Where the main cable enters a printer's cabinet, a round panel socket screws into the cabinet post, and a facing plate is wanted between the two. The socket has an M20 × 1.5 thread, 8 mm long, which must still pass the post's 4 mm wall; its hexagon is 24 mm across flats. The post's face is flat and 80 mm wide, and is clear for 68 mm above the socket's axis. A plug and a cable of 0.85 kg hang from the socket. The plate is seen and touched from outside, and 200 are made a year.

The socket's own hexagon can clamp the plate, so it needs no screws. The thread sets its thickness: 8 mm less the post's 4 mm leaves 4 mm, and a 2 mm plate lets the thread come 2 mm through the wall.

The hole is 20.5 mm, a clearance hole, so that the socket pulls up on the post's thread alone. The hexagon measures 27.7 mm over its corners; a width of 34 mm leaves a border of about 3 mm round it.

The outline is a slot shape, 34 × 70 mm, with the hole 17 mm below its middle. It has no sharp corner to catch a hand or the cable. I cut it by laser from 5052-H32 sheet, tumble it to take off the burr and the sharp edges, and anodise it black; the shape needs no further machining.

CAD program (CadQuery, mm):

```python
"""Socket plate, drawn at its place on the printer: its back lies on the post's face at x = -200, its outside faces -x, z is up, and the socket's axis is at y = 0, z = 783."""

import cadquery as cq

HALF = 200
OVAL, OVAL_T, OVAL_Z, SOCKET_Z = (34, 70), 2, 800, 783
SOCKET_THREAD = 20

oval = (
    cq.Workplane("YZ", origin=(-HALF - OVAL_T, 0, 0))
    .moveTo(0, OVAL_Z)
    .slot2D(OVAL[1], OVAL[0], 90)
    .moveTo(0, SOCKET_Z)
    .circle((SOCKET_THREAD + 0.5) / 2)
    .extrude(OVAL_T)
)

result = oval
```
